A robot's forearm turns in two large, thin bearings inside a cast aluminium elbow. This part carries their outer rings.

- The elbow's bore is 136.06 mm across. It ends at a ledge that is open to 130 mm; that ledge is the datum.
- The bearings are angular-contact, 100 × 125 × 13 mm, back to back. One outer ring starts at the datum and the other ends 49 mm from it.
- A spacer 108 mm across and 23 mm long lies between the inner rings.
- The outer rings must slide in by hand and stand truly in line, since thin rings take the form of their seats.
- Grease comes from a 4 mm hole that enters the elbow's bore about 32 mm from the datum. It must reach the room between the bearings however the part is turned.
- The forearm's moment is 280 N m, about 7.8 kN on each ring.
- 60 a year.

Two thin rings have to share one axis, so both seats belong in one piece. I turn it from C45 steel and grind both seats and their shoulders in one clamping.

The sleeve is 136 mm outside and 49 mm long. That leaves 0.03 mm all round in the elbow's bore, which retaining compound fills. The bond must hold the sleeve, since the ledge stops it one way only; the compound is kept out of the grease groove. Each seat is 125.01 mm across and 13 mm deep, which lets the rings slide. The wall there is 5.5 mm. The load is modest: 7,800 / (125 × 13) = 4.8 MPa on a seat.

Between the seats a 23 mm land, bored 118 mm, gives each ring a 3.5 mm shoulder. It matches the inner spacer's length, so the bearings keep their own preload when the inner rings are clamped. It also leaves 5 mm round the spacer for grease.

An outside groove, 1.5 mm deep, runs from 27 to 35 mm from the datum, which takes in the whole grease hole. It collects grease at any angle, and three 4 mm holes lead it inward. The groove lies wholly over the land, so it does not thin a seat.

CAD program (CadQuery, mm):

```python
"""J4 sleeve. Holds both outer rings of the J4 pair in line; grease passes from its groove to the room between them."""

import cadquery as cq

J4_BEARINGS = (-200, -164)
J4_SLEEVE_D, J4_LAND_D, J4_GREASE_X = 136, 118, -169  # both bearing seats are ground in this one sleeve
J4_BEARING = (100, 125, 13)
J4_LAND = J4_BEARINGS[1] - J4_BEARINGS[0] - J4_BEARING[2]
J4_SEAT = J4_BEARING[1] + 0.01

wide, groove = J4_BEARING[2], J4_GREASE_X - J4_BEARINGS[0]
length = 2 * wide + J4_LAND

sleeve = (
    cq.Workplane("XZ")
    .polyline([
        (J4_SLEEVE_D / 2, 0),
        (J4_SLEEVE_D / 2, groove - 4),
        (J4_SLEEVE_D / 2 - 1.5, groove - 4),
        (J4_SLEEVE_D / 2 - 1.5, groove + 4),
        (J4_SLEEVE_D / 2, groove + 4),
        (J4_SLEEVE_D / 2, length),
        (J4_SEAT / 2, length),
        (J4_SEAT / 2, wide + J4_LAND),
        (J4_LAND_D / 2, wide + J4_LAND),
        (J4_LAND_D / 2, wide),
        (J4_SEAT / 2, wide),
        (J4_SEAT / 2, 0),
    ])
    .close()
    .revolve(360, (0, 0), (0, 1))
)

# break the edges of the ends, the land and the grease groove
sleeve = sleeve.faces("<Z or >Z").edges().chamfer(0.5)
sleeve = sleeve.edges(cq.selectors.RadiusNthSelector(0)).chamfer(0.5)
sleeve = (
    sleeve.edges("%CIRCLE")
    .filter(lambda e: e.radius() > J4_SLEEVE_D / 2 - 0.01 and abs(e.Center().z - groove) < 5)
    .chamfer(0.45)
)

# grease holes from the groove to the room between the bearings
grease_hole = (
    cq.Workplane("YZ", origin=(J4_LAND_D / 2 - 1, 0, groove))
    .circle(4 / 2)
    .extrude((J4_SLEEVE_D - J4_LAND_D) / 2 + 1)
)
for k in range(3):
    sleeve = sleeve.cut(grease_hole.rotate((0, 0, 0), (0, 0, 1), 120 * k))

result = sleeve
```
